- Makes the right eye of an animatronic head follow the left one, which is driven.
- Datum: midway between the eyes' upright axes, which lie at x = ±32, y = 0; z = 0 is the top of the support under them.
- Each eyeball has a tail with a 2.8 mm hole, 14 behind its axis. The tail lies from z = 2.98 to 5.2.
- The eyes turn ±25°, so the holes travel 5.9 to each side and 1.3 forward.
- Free room: z = 0 to 2.98 under the tails, and y = 5.4 to 18.
- The eyes are lowered on from above once this piece lies in place.
- Force, push or pull, when the drive's overload slips: 7 N with the eyes ahead, 12.5 N with them fully turned.
- No grease, and it should be quiet.
- Yearly need: 40,000.

The two tails and this bar form a parallelogram, so the bar only shifts and never turns. It needs two pivots 64 mm apart and little else.

Both pivots are pins moulded on the bar, 2.6 across, with 0.2 mm of play in the holes. They are 3 mm long and so pass the 2.2 mm tails. The eyes drop over them and keep the bar down, so there are no screws. Chamfers of 0.3 help them find the holes. Acetal runs dry and quietly against the eyes' plastic.

The bar is 2.7 thick, which leaves nearly 0.3 mm of the height free, and 4.8 wide with round ends. At 14 behind the axes it spans y = 11.6 to 16.4, inside the room even when it swings forward. In push it could buckle: π² × 2700 × (4.8 × 2.7³ / 12) / 64² = 51 N, four times the load of 12.5 N at full turn.

CAD program (build123d, mm):

```python
"""Tie bar. Its origin lies under the middle between the pins, 14 behind the brief's datum."""

import math
from build123d import *

SIDES = (1, -1)  # the figure's left, then its right
EYE_X = 32
TIE_THICK = 2.7
DRIVE_PIN = 2.6


def level(z):
    """Sketch plane with x, y as drawn; it faces up."""
    return Plane.XY.offset(z)


def stride(centre, radius, angle):
    """The point at this distance and angle from the centre."""
    return centre[0] + radius * math.cos(math.radians(angle)), centre[1] + radius * math.sin(math.radians(angle))


def heading(start, end):
    return math.degrees(math.atan2(end[1] - start[1], end[0] - start[0]))


def outline(corners, radius=0, grow=0):
    """A polygon with rounded corners; a corner's third number is its own radius."""
    area = sum(a[0] * b[1] - a[1] * b[0] for a, b in zip(corners, [*corners[1:], corners[0]]))
    corners = list(corners)[:: 1 if area > 0 else -1]
    with BuildSketch() as sketch:
        Polygon(*[p[:2] for p in corners], align=None)
        for p in corners:
            if size := p[2] if len(p) > 2 else radius:
                fillet(sketch.vertices().sort_by_distance((*p[:2], 0))[0], size)
        if grow:
            offset(amount=grow)
    return sketch.sketch


def disc(centre, diameter):
    with BuildSketch() as sketch, Locations(centre):
        Circle(diameter / 2)
    return sketch.sketch


def arm(*eyes):
    """A lever's outline: circles (u, v, radius) joined in turn by their tangents."""
    with BuildSketch() as sketch:
        for a, b in zip(eyes, eyes[1:]):
            way, spread = heading(a, b), math.degrees(math.acos((a[2] - b[2]) / math.dist(a[:2], b[:2])))
            add(outline([stride(a, a[2], way - spread), stride(b, b[2], way - spread), stride(b, b[2], way + spread),
                stride(a, a[2], way + spread)]))
        for *centre, radius in eyes:
            add(disc(tuple(centre), 2 * radius))
    return sketch.sketch


def prism(sketch, plane, start, end, taper=0):
    """The sketch drawn from plane(start) to plane(end), narrowing by the taper."""
    amount = (plane(end).origin - plane(start).origin).dot(plane(0).z_dir)
    with BuildPart() as solid:
        extrude(sketch, abs(amount))
        if taper:
            draft([face for face in solid.faces() if abs(face.normal_at().Z) < 0.5], Plane.XY, taper)
        if amount < 0:
            mirror(about=Plane.XY, mode=Mode.REPLACE)
    return solid.part.moved(plane(start).location)


def pad(sketch, plane, start, end, taper=0):
    add(prism(sketch, plane, start, end, taper))


def pegs(spots, diameter, plane, start, end, taper=0):
    """Round pins from plane(start) to plane(end); a negative taper widens them."""
    way = plane(end).origin - plane(start).origin
    tip = diameter / 2 - way.length * math.tan(math.radians(taper))
    roots = [Plane(plane(start).from_local_coords(tuple(spot)), z_dir=way) for spot in spots]
    return [Solid.make_cone(diameter / 2, tip, way.length, root) if taper else Solid.make_cylinder(tip, way.length, root) for root in roots]


def bosses(spots, diameter, plane, start, end, taper=0):
    add(pegs(spots, diameter, plane, start, end, taper))


ends = [(side * EYE_X, 0) for side in SIDES]
with BuildPart() as bar:
    pad(arm(*[(*end, 2.4) for end in ends]), level, 0, TIE_THICK)
    bosses(ends, DRIVE_PIN, level, TIE_THICK, TIE_THICK + 3)
    chamfer(bar.edges().group_by(Axis.Z)[-1], 0.3)

result = bar.part
```
